Four of these hold a 3 kg instrument package under a drone, and each must offer a vertical M5 bolt a place 16.6 mm inboard of the axis of a level rail, a 12 × 1.2 mm tube of 6061 aluminium in a welded and painted frame. A 3 g landing puts 22 N on each bolt, or 88 N on one if the others are loose. The fuel tank's floor lies 10 mm above the rail's axis, and the bolt's nut or head has to fit beneath it; 160 a year, used outdoors.

The rail's wall is only 1.2 mm, so I do not drill it. A small tab of 6061-T6 is welded to its side and painted with the frame.

The tab is 4 mm thick and centred on the rail's height. That leaves 8 mm under the tank, enough for an M5 lock nut. It is 16 mm wide, with a round end about a 5.5 mm clearance hole, so 5 mm of metal surrounds the bolt.

From the hole to the rail's face is 10.6 mm. At 22 N the root sees 22 × 10.6 / 42.7 = 5.5 MPa, and with the whole package on one lug 22 MPa, which is low even for metal softened by welding.

The piece is flat with one hole, so it is laser-cut complete. Its square end meets the tube along its side and leaves a small groove above and below for the weld.

The part in build123d (millimetres):

```python
"""Payload lug. Along x from its hole to the side rail."""

import math
from build123d import *

CLEAR = {3: 3.4, 4: 4.5, 5: 5.5, 6: 6.6}
SKID_X = 247
SKID_Z = 18
RAIL_D = 12
LEG_LEAN = 20
SIDE_RAIL_Z = 390
PAYLOAD_HOLES, PAYLOAD_LUG = (190, 150), (16, 4)  # four M5 bolts; width and thickness of their lugs on the side rails


def tan(degrees):
    return math.tan(math.radians(degrees))


def leg_x(z):
    return SKID_X - (z - SKID_Z) * tan(LEG_LEAN)


PAYLOAD_REACH = leg_x(SIDE_RAIL_Z) - RAIL_D / 2 - PAYLOAD_HOLES[0] / 2

with BuildPart() as lug:
    with BuildSketch():
        Circle(PAYLOAD_LUG[0] / 2)
        Rectangle(PAYLOAD_REACH, PAYLOAD_LUG[0], align=(Align.MIN, Align.CENTER))
        Circle(CLEAR[5] / 2, mode=Mode.SUBTRACT)
    extrude(amount=PAYLOAD_LUG[1])

result = lug.part
```
